A 4 kg camera aircraft lands on grass without wheels. One skid under its nose and this one under its tail keep the rear wing's hub off the ground.

Requirements, measured from the tail's flat underside and the middle of the socket in it:
- The socket is 14.3 mm long, 5.3 mm wide and 12 mm deep, open at its top, and the skid is bonded there.
- The ground lies 35 mm below the underside.
- The folding wing's root sweeps past 17 mm ahead of the socket's middle; stay behind that.
- Against the underside there is less room: the wing pivot's round flange stands 3.5 mm out of it and begins 14 mm ahead of the socket's middle, and the tail ends 12 mm behind it.
- At a 3 g landing the foot takes 40 N upward and 20 N of friction, which may act sideways.
- It slides forward over turf and must not dig in.
- It works wet and from -15 to 45 °C, and 200 are needed a year.

Sliding without digging in sets the outline. The blade leans aft as it goes down, and its leading lower corner has a 10 mm radius. It narrows from 22 mm at the belly to a flat of about 8 mm on the ground.

The worst load is sideways: 20 N × 35 mm = 700 N mm where the tenon enters the socket. A tenon 14 × 5 mm has a modulus of 58 mm³ across its thickness, so it sees 12 MPa. PA12 carries about 45 MPa and is tough enough for knocks. Blade and tenon share the 5 mm thickness.

A 23 × 20 mm flange, 1.5 mm thick, lies against the underside. It widens the bond against that side load and closes the socket's edge. The piece is sintered, which makes tenon, flange and blade in one without a tool.

The model, in build123d:

```python
"""Tail skid. It keeps the rear hub 4 mm and the lower panel 9 mm off the ground.

X points forward from the socket's middle and Z up from the ground, so the tail's underside lies at Z = 35.
"""

from build123d import *

BELLY = 35
SKID_T = 1.5
TAIL_SKID_L = 22
TAIL_SKID_T = 5
TAIL_SKID_RAKE = 14
TENON_L = 14
TENON_H = 12

front, back = TAIL_SKID_L / 2, -TAIL_SKID_L / 2
with BuildPart() as skid:
    with BuildSketch(Plane.XZ) as blade:
        Polygon((front, BELLY), (back, BELLY), (back - TAIL_SKID_RAKE / 2, 0), (front - TAIL_SKID_RAKE, 0), align=None)
        fillet(blade.vertices().group_by(Axis.Y)[0].sort_by(Axis.X)[-1], 10)
        with Locations((0, BELLY)):
            Rectangle(TENON_L, TENON_H, align=(Align.CENTER, Align.MIN))
    extrude(amount=TAIL_SKID_T / 2, both=True)
    with BuildSketch(Plane.XY.offset(BELLY)):
        RectangleRounded(TAIL_SKID_L + 1, 4 * TAIL_SKID_T, 4)
    extrude(amount=-SKID_T)

result = skid.part
```
